- Sets the depth of an air press: it rides on the upper end of the through rod and lands on a pad when the ram is down.
- Datum: top of the pad, with the ram fully up.
- Pad: 38 mm outside, 25.5 mm bore.
- Rod: 25 mm diameter up to 103 mm above the datum, then M20 × 1.5 up to 195 mm.
- The landing face must be settable from 55 to 100 mm above the datum.
- A 10 mm high M20 × 1.5 nut locks the setting from above, so this part has to be held while that nut is tightened.
- Load: 2,720 N at every landing, up to a million a year.
- 60 a year.

The thread starts 103 mm up, but the landing face must come down to 55 mm. The nut therefore reaches down over the plain rod. A 26 mm bore, 48 mm deep, passes the 25 mm rod and just meets the shoulder at the lowest setting. Above it are 24 mm of M20 × 1.5 thread. Total length is 72 mm, and at the highest setting the lock nut ends at 182 mm, still on the thread.

The outside is 38 mm, like the pad. After chamfers the landing ring has 445 mm², so 2,720 N presses on the pad with about 6 MPa. The 6 mm wall beside the bore sees 4.5 MPa.

A 6 mm cross hole, 6 mm deep, takes a pin spanner and stops 3 mm short of the thread's outside. The nut is turned from C45, cross-drilled and blackened.

CAD program (OpenSCAD, mm):

```openscad
// Stroke nut, from the middle of its landing face, z up. With the ram up, that face stands 55 to 100 mm above the pad's top, the brief's datum.

$fn = 96;

eps = 0.01;

lead_in = 0.5;
rod_thread = 20;
stroke_nut_d = 38;
stroke_nut_l = 72;
stroke_nut_bore = 26;
stroke_nut_thread = 24;
tommy_d = 6;  // hole for a pin spanner

stroke_nut_profile = [
    [stroke_nut_d / 2 - 1, 0],
    [stroke_nut_d / 2, 1],
    [stroke_nut_d / 2, stroke_nut_l - 1],
    [stroke_nut_d / 2 - 1, stroke_nut_l]
];

// From the top of the thread down to the bore's mouth
bore_profile = [
    [rod_thread / 2, stroke_nut_l],
    [rod_thread / 2, stroke_nut_l - stroke_nut_thread],
    [stroke_nut_bore / 2, stroke_nut_l - stroke_nut_thread],
    [stroke_nut_bore / 2, lead_in],
    [stroke_nut_bore / 2 + lead_in, 0]
];

difference() {
    rotate_extrude()
        polygon(concat(stroke_nut_profile, bore_profile));

    translate([0, stroke_nut_d / 2 - tommy_d, stroke_nut_l - stroke_nut_thread / 2])
        rotate([-90, 0, 0])
            cylinder(d = tommy_d, h = tommy_d + eps);
}
```
